In the head of a small robot, a hub turns in two 6806 ball bearings (30 x 42 x 7). They sit in one bore, 42.01 mm wide and 20 mm deep, open at the top. This part keeps the two outer rings apart.

From the bottom of the bore, the lower bearing occupies 0 to 7 mm and the upper one 13 to 20 mm, flush with the housing's face. The outer rings are 34.3 mm inside. The inner rings are 33.8 mm outside and turn with the hub, which is 30 mm across between them. Nothing that stands still may touch either.

The load is only the weight of the hub and what it carries, under 10 N. The fitter drops the part in by hand after the lower bearing. It stays dry and clean. 300 a year.

With under 10 N to carry, strength doesn't matter here. Length, squareness and clearance to the turning parts do. The gap between the bearings is 13 - 7 = 6 mm, so the ring is 6 mm long and faced to that size, which leaves the upper bearing flush with the housing.

Outside it is 41.9 mm, about 0.1 mm smaller than the bore, so it drops in by hand. It can tilt by about 1 degree on the way down, and comes square when it lies on the lower bearing. Inside it is 38 mm. The wall of 1.95 mm lies wholly on the outer rings and stays 2.1 mm clear, on the radius, of the inner ones. The hub has 4 mm.

I turn and bore it from 6061 tube, since solid bar would mostly become chips. It is tumbled to take off burrs that could get into the bearings, then anodised.

The model, in FreeCAD:

```python
"""R spacer. Z = 0 is its lower face, 7 mm above the bottom of the bore."""

import FreeCAD as App
import Part
from FreeCAD import Vector

outer = Part.makeCylinder(20.95, 6)
bore = Part.makeCylinder(19, 6)
spacer = outer.cut(bore)

result = spacer
Part.show(result)
```
